Polishing heads push up on a 12 mm carriage plate well outside the rails that hold it, and this part keeps the plate from bending. From the carriage's axis, the rails are at y = ±125 mm and the heads at y = ±350; the load on one is 2.55 kN up, on either side. Two M6 screws with 10 mm heads, at y = ±185 and 32 mm above the plate, hold a bellows beyond it and must be reached with a long key through this part. Five stand across each carriage, 200 a year.

Left alone, a plate 12 mm thick and 1.6 m wide would bend about 1.7 mm at the heads under a full row. Height is the cheap cure. The rib is 12 mm S235, laser-cut, and stands 100 mm high between y = ±260.

At the rail the moment is 2.55 kN × 225 mm = 574 N m. The rib alone has 12 × 100² / 6 = 20,000 mm³, so the stress is 29 MPa, and the head's place moves by about 0.1 mm.

Outside y = ±260 the top slopes down to 15 mm at the ends, 450 mm out, as the moment falls away. Two 14 mm holes pass the screw heads and the key. They lie low in the rib and take only about 6 per cent of its stiffness there. It is welded to the plate along its foot.

The part in CadQuery (millimetres):

```python
"""Saddle rib."""

import cadquery as cq

SEAT_CUT = 2  # depth of the seats that are milled after welding
BLOCK_H = 48
BEAM_W = 350
BEAM_Z = 1260
BEAM_TOP = BEAM_Z + BEAM_W / 2
PAD_T = 17
PAD_TOP = BEAM_TOP + PAD_T
BELLOWS_SCREWS = [(y, 1542) for y in (-185, 185)]
PLATE_T = 12
SADDLE_Z = PAD_TOP + BLOCK_H - SEAT_CUT
SADDLE_TOP = SADDLE_Z + PLATE_T
SADDLE_RIB = [(450, 0), (450, 15), (260, 100)]


def make_saddle_rib():  # carries the two rows of heads across the beam
    return (
        cq.Workplane("YZ")
        .polyline(SADDLE_RIB + [(-y, z) for y, z in SADDLE_RIB[::-1]])
        .close()
        .pushPoints([(y, z - SADDLE_TOP) for y, z in BELLOWS_SCREWS])
        .circle(14 / 2)  # a driver reaches the bellows' screws
        .extrude(PLATE_T / 2, both=True)
    )


result = make_saddle_rib()
```
